A toy robot's torso bows on two trunnions, and this fixed housing on the deck carries the left one and covers its drive. From the waist axis at the robot's middle, the torso's 76 mm hub ends 35 out, the 26 mm trunnion runs from 46.2 to 58 out, and the deck lies 40 below with fixing holes 74.5 out, 13 ahead and 30 behind; a 42 mm cap with a 27.4 mm plug, 2.8 long, closes the outer end. A gearbox rises through the deck, with ear faces 60.7 out, 19.3 below the axis, 18 ahead and 21 behind, and drives a toothed sector of 34 mm pitch radius, 38.1 to 45.7 out, whose teeth span 16 degrees behind to 85 ahead of straight down when upright. The round hub leaves the rear lower corner of the housing's mouth open; there a fin on the deck, 35.9 to 37.5 out, 10 to 34.5 behind the axis and 24 high, stands inside the mouth and keeps fingers from the sector. The torso moves from 10 degrees back to 75 forward and must stop just beyond; the drive can push with 3.2 N m. Yearly need: 200,000.

The housing is an ABS moulding, 2.2 thick and open toward the torso, so one core forms its inside. It starts 35.5 out, half a millimetre from the turning hub, and continues the hub's 76 mm round.

A tube 33 across holds the trunnion in a 26.3 mm bore. The bore widens outward for draft and runs through to the cap's seat.

Two ribs, 2.6 thick, meet the ends of the sector just past its range. They touch it about 32.5 mm from the axis and take 3.2/0.0325 = 98 N.

The gearbox hangs on two posts that feel the tooth force, 3.2/0.034 = 94 N. Webs 1.2 thick tie them to the bearing tube and to the walls. The foot is cut flat at 40 below the axis, with a mouth for the gearbox and two ribs that take screws from under the deck. A slide forms this side, as it lies across the mould's opening.

The model, in CadQuery:

```python
"""Left waist housing."""

import math
import cadquery as cq


def tan(degrees):
    return math.tan(math.radians(degrees))


WALL = 2.2  # all shells
DRAFT = 1
RIB_DRAFT = 0.6
GATE_SUNK = 0.6
PLAY = 0.3
PILOT = 2.3
POST_D = 6
WEB = 1.2  # deep webs, at their free edge
DECK_Z = 111
WAIST_Z = 151
BARREL_D = 76
BARREL_W = 160
HUB_W = 70
WAIST_CAP_D, WAIST_CAP_SEAT = 42, 27.5
TRUNNION_D = 26
HEX_END = 46.2
HEAVY = 1
LIFT = 0.3  # profile shift of the loaded pinions, in modules
EAR_T = 2.5
PINION_TEETH = 14
WORM_EARS = [(-22, -21), (-22, 18)]
SECTOR_TEETH = 68
SECTOR_STOPS, STOP_T = {1: 2.4, -1: 5}, 2.6  # rear and front, above the axis: about 0.8 and 1.5 degrees beyond the range
WAIST_BOX_X, WAIST_DROP = 58.2, HEAVY * ((SECTOR_TEETH + PINION_TEETH) / 2 + LIFT)
HOUSING_X = HUB_W / 2 + 0.5
HOUSING_L = BARREL_W / 2 - HOUSING_X
FOOT_SCREWS, FOOT_SCREW_X = (-13, 30), 74.5
CABLE_WAY = 16
FOOT_Y = DECK_Z - WAIST_Z
BEARING_Z = HEX_END + 0.4 - HOUSING_X


def outline(corners, inset=0, z=0):
    """A closed wire through anticlockwise corners (x, y, radius), moved inward by inset."""
    points = [cq.Vector(x, y, z) for x, y, _ in corners]
    bends = []
    for k, point in enumerate(points):
        come = (point - points[k - 1]).normalized()
        go = (points[(k + 1) % len(points)] - point).normalized()
        turn = math.atan2(come.cross(go).z, come.dot(go))
        left = cq.Vector(0, 0, 1).cross(come + go).normalized()
        point = point + left * (inset / math.cos(turn / 2))
        r = corners[k][2] and corners[k][2] - inset
        reach = r * math.tan(turn / 2)
        bends.append((point - come * reach, point + left * (r / math.cos(turn / 2) - r), point + go * reach))
    edges = []
    for bend, after in zip(bends, bends[1:] + bends[:1]):
        if (bend[0] - bend[2]).Length > 1e-6:
            edges.append(cq.Edge.makeThreePointArc(*bend))
        edges.append(cq.Edge.makeLine(bend[2], after[0]))
    return cq.Wire.assembleEdges(edges)


def block(x0, x1, y0, y1, z0, z1, draft=DRAFT):
    """A block of these sizes at z0, drawn to z1 and narrowing by the draft."""
    w, h = abs(x1 - x0), abs(y1 - y0)
    less = 2 * abs(z1 - z0) * tan(draft)
    return (
        cq.Workplane("XY", origin=((x0 + x1) / 2, (y0 + y1) / 2, z0))
        .rect(w, h)
        .workplane(offset=z1 - z0)
        .rect(w - less, h - less)
        .loft(ruled=True)
    )


def peg(d, z0, z1, at=(0, 0), draft=0):
    """Round, d across at z0, narrowing toward z1 by the draft (widening if that is negative)."""
    h = z1 - z0
    if draft:
        return cq.Workplane(obj=cq.Solid.makeCone(d / 2, d / 2 - h * tan(draft), h, cq.Vector(*at, z0)))
    return cq.Workplane("XY", origin=(*at, z0)).circle(d / 2).extrude(h)


def bar(x0, x1, y0, y1, z0, z1):
    return cq.Workplane("XY").box(x1 - x0, y1 - y0, z1 - z0, centered=False).translate((x0, y0, z0))


def rib(x0, x1, y0, y1, tip, root):
    """A wall of these sizes at its free edge, thickening toward its root."""
    return block(x0, x1, y0, y1, tip, root, draft=-RIB_DRAFT)


def web(x0, x1, y, tip, root):
    """A deep rib along x, with the least draft."""
    return block(x0, x1, y - WEB / 2, y + WEB / 2, tip, root, draft=-0.55)


def housing_form(inset=0):
    """x to the rear, y up, z outward from the open side."""
    r, foot = BARREL_D / 2, FOOT_Y - (0 if inset else 0.8)  # the foot is cut flat afterwards
    side = [(-r, r, r - 0.2), (-r, -18, 30), (-22, foot, 0), (r + 2, foot, 0), (r, r, r - 1.2)]
    h = HOUSING_L - inset
    form = cq.Solid.makeLoft([outline(side, inset), outline(side, inset + h * tan(DRAFT), h)], True)
    # the rim of the far end and the two upright corners of the foot
    return (
        cq.Workplane(obj=form)
        .edges()
        .filter(lambda e: e.Center().z > h - 1 or (e.Center().z > 1 and e.Center().y < FOOT_Y + 5))
        .fillet(3.5 - inset)
    )


drive = True  # False draws the right housing, mirrored: it has no gearbox, and passes the torso's wiring harness instead

end = HOUSING_L - 1
tip = WAIST_BOX_X + EAR_T - HOUSING_X
spots = [(-y, -WAIST_DROP - x) for x, y in WORM_EARS] if drive else []
mid_wall = housing_form(WALL / 2)

part = housing_form().cut(housing_form(WALL))

# bearing, gearbox posts and foot screw bosses
part = part.union(peg(33, BEARING_Z, end, draft=-RIB_DRAFT))
for at in spots:
    part = part.union(peg(POST_D, tip, end, at, -RIB_DRAFT))
for x in FOOT_SCREWS:
    boss = rib(x - 3, x + 3, FOOT_Y - 2, FOOT_Y + 10, FOOT_SCREW_X - HOUSING_X - 2.8, end)
    part = part.union(boss.intersect(mid_wall))

if drive:  # hard stops of the sector, and webs that tie the gearbox's posts to the walls and the bearing
    for side, y in SECTOR_STOPS.items():
        part = part.union(rib(side * 30, side * 40, y, y + STOP_T, 2, end).intersect(mid_wall))
    part = part.union(web(-40, 40, spots[0][1], tip, end).intersect(mid_wall))
    for x, y in spots:
        tie = web(15, math.hypot(x, y), 0, tip, end)
        part = part.union(tie.rotate((0, 0, 0), (0, 0, 1), math.degrees(math.atan2(y, x))))
else:  # the harness leaves the bearing here
    part = part.cut(block(-CABLE_WAY / 2, CABLE_WAY / 2, -20, -8, BEARING_Z - 1, end - 4))

# trunnion bore, with the seats of its cap
part = (
    part.cut(peg(TRUNNION_D + PLAY, BEARING_Z, HOUSING_L, draft=-RIB_DRAFT))
    .cut(peg(WAIST_CAP_D + 2 * GATE_SUNK, HOUSING_L - 0.8, HOUSING_L + 1))
    .cut(peg(WAIST_CAP_SEAT, HOUSING_L - 3.7, HOUSING_L))
)

part = part.cut(bar(-50, 50, FOOT_Y - 5, FOOT_Y, -1, 50))
for at in spots:
    part = part.cut(peg(PILOT, tip, end - 2, at, RIB_DRAFT))

# what is cut through the flat foot: the screws' pilot holes and the way for the gearbox or the harness
screws = (
    cq.Workplane("XZ", origin=(0, FOOT_Y - 1, 0))
    .pushPoints([(x, FOOT_SCREW_X - HOUSING_X) for x in FOOT_SCREWS])
    .circle(PILOT / 2)
    .extrude(-9.5)
)
if drive:
    way = bar(-19, 35, FOOT_Y - 1, FOOT_Y + 3, -1, 35)
else:
    way = bar(4 - CABLE_WAY / 2, 4 + CABLE_WAY / 2, FOOT_Y - 1, FOOT_Y + 3, -1, 33)

result = part.cut(screws).cut(way)
```
